- Job: keeps dust and splashed coolant out of a robot's foot, between the body and its flat bottom cover.
- Body: a round opening of Ø104 in a flat ledge. The ledge lies in a recess of Ø117.6.
- Cover: aluminium, 2.5 mm thick. It stops on a metal land, which leaves 1.2 mm between cover and ledge.
- Six M3 screws pass through on a 111 mm circle, every 60° from 0°, centred on the opening.
- Surroundings: IP54, up to 40 °C, oily splashes. The cover comes off for service.
- 500 a year.

The gap is set by metal, so thickness alone decides the squeeze. A 1.5 mm sheet pressed to 1.2 mm gives 20%, and the screws can't crush it further. Nitrile stands the oily splashes.

The ring is Ø117 outside, which leaves 0.3 mm all round in the recess for the rubber to spread. Its bore is 101 mm. The six holes are 3.2 mm, close round the M3 screws: between each hole and the edge of the opening, 1.9 mm of rubber still lies on the ledge.

A flat outline with round holes is cut from sheet in one stroke, with no mould to pay for.

CAD program (build123d, mm):

```python
"""Base gasket."""

import math
from dataclasses import dataclass
from build123d import *

PITCH = {2: 0.4, 2.5: 0.45, 3: 0.5, 4: 0.7, 6: 1, 8: 1, 20: 1.5}
BASE_BORE = 104
COVER_SCREW_R = 55.5
COVER_GASKET_D = 117
COVER_GASKET = 1.5


def polar(r, angle, z=0):
    return (r * math.cos(math.radians(angle)), r * math.sin(math.radians(angle)), z)


def spaced(count, shift=0.0):
    return [(k + shift) * 360 / count for k in range(count)]


def section(*corners):
    """Half section of a round piece. A corner is (r, z), (r, z, chamfer) or (r, z, "R", radius)."""
    with BuildSketch(Plane.XZ) as sketch:
        with BuildLine():
            Polyline([c[:2] for c in corners], close=True)
        make_face()
        for c in corners:
            if len(c) > 2:
                vertex = sketch.vertices().sort_by_distance((*c[:2], 0))[0]
                (fillet if c[2] == "R" else chamfer)(vertex, c[-1])
    return sketch.sketch


def ring_section(bore, outside, low, high):
    return section((bore / 2, low), (outside / 2, low), (outside / 2, high), (bore / 2, high))


@dataclass
class Holes:
    """Like holes, each along -z of its place: drilled, reamed or tapped, with a counterbore (d, depth) if sink is given."""
    places: list
    d: float
    depth: float
    kind: str = "drill"
    sink: tuple = None
    through: bool = False

    @property
    def drill(self):
        return {"drill": self.d, "ream": self.d - 0.2, "tap": self.d - PITCH.get(self.d, 0)}[self.kind]

    @property
    def drilled(self):
        return self.depth + (0 if self.through else {"drill": 0, "ream": 0.7, "tap": 2 * PITCH.get(self.d, 0)}[self.kind])


def from_above(r, angles, z):
    return [Pos(polar(r, a, z)) for a in angles]


def cut_holes(patterns):
    down = (Align.CENTER, Align.CENTER, Align.MAX)
    for h in patterns:
        with BuildPart(mode=Mode.PRIVATE) as cutter:
            Cylinder(h.d / 2, h.depth, align=down)
            if h.drilled > h.depth:
                Cylinder(h.drill / 2, h.drilled, align=down)
            if h.sink:
                Cylinder(h.sink[0] / 2, h.sink[1], align=down)
        with Locations(*h.places):
            add(cutter.part, mode=Mode.SUBTRACT)


with BuildPart() as gasket:
    revolve(ring_section(BASE_BORE - 3, COVER_GASKET_D, 0, COVER_GASKET), Axis.Z)
    cut_holes([Holes(from_above(COVER_SCREW_R, spaced(6), COVER_GASKET), 3.2, COVER_GASKET)])

result = gasket.part
```
